Inside a toy drone lies a 2 g servo that tilts the camera. It rests in a cradle open at the top, and this part has to keep it down without rattle. Two posts, 3.8 mm across with 1.35 mm pilot holes for 1.7 mm screws, stand 20.7 mm apart, one beyond each end of the servo, and end level with its upper face. A circuit board lies 3.4 mm above that face, and the screw heads are 1.4 mm high. At stall the servo's 20 N mm tries to tip it, lifting its middle with about 2.5 N. The servo's thickness varies a little from batch to batch. The drone sells 100,000 a year.

Posts and servo end at the same height, so a flat bar would only touch the servo, and a thin one would rattle. The strap therefore has a pad 0.2 mm high under its middle. As the screws seat, the pad bends the strap, and the strap becomes the spring that clamps the servo and takes up small differences in thickness.

It is a bar with round ends, 25.3 x 4.6 mm and 1.2 mm thick. For 0.2 mm of bend over 20.7 mm, ABS gives between 1.6 N with free ends and 6 N with fully clamped ends. Screwed down, it lies between the two, and it must beat the 2.5 N of a stall, which free ends would not. To hold an end flat takes some 16 N mm, or about 9 N at the post's edge, 1.9 mm outside the screw. With half the grip added, that asks about 12 N of the screw. A tight 1.7 mm screw pulls several times that, so a new strap grips with nearly 6 N. The stress is then some 15 to 20 MPa at most, about half of what ABS bears. ABS creeps, so part of this force will fade and the grip needs a test after storage in heat. A servo 0.1 mm thinner also halves it, to about 3 N, and then a loss of one sixth brings it down to the 2.5 N of a stall. Bent ABS loses more than that within weeks, so at 1.2 mm the strap does not hold a thin servo for long. It must become 1.5 mm thick. It then grips about twice as hard, with nearly 6 N on the thin servo, of which half may fade; the stress rises by a quarter, and 0.5 mm is still left under the board. The test must include the thinnest servos, and more than 2.5 N must remain.

With the screw heads the stack is 2.6 mm high, which leaves 0.8 mm under the board. Two 1.9 mm holes pass the screws. The shape moulds flat without slides.

CAD program (CadQuery, mm):

```python
"""Servo strap. Its pad bends it as the screws seat, and so clamps the servo."""

import cadquery as cq

SCREW_HOLE = 1.9
SERVO_Y = -44
STRAP_T = 1.2
STRAP_PAD = 0.2
STRAP_Y = (SERVO_Y - 6.3, SERVO_Y + 14.4)

pad = (
    cq.Workplane("XY")
    .rect(3.6, 3)
    .workplane(offset=-STRAP_PAD)
    .rect(3.6 - 2 * STRAP_PAD, 3 - 2 * STRAP_PAD)
    .loft(ruled=True)
)

strap = (
    cq.Workplane("XY")
    .slot2D(STRAP_Y[1] - STRAP_Y[0] + 4.6, 4.6, 90)
    .rarray(1, STRAP_Y[1] - STRAP_Y[0], 1, 2)
    .circle(SCREW_HOLE / 2)
    .extrude(STRAP_T)
    .union(pad)
)

result = strap
```
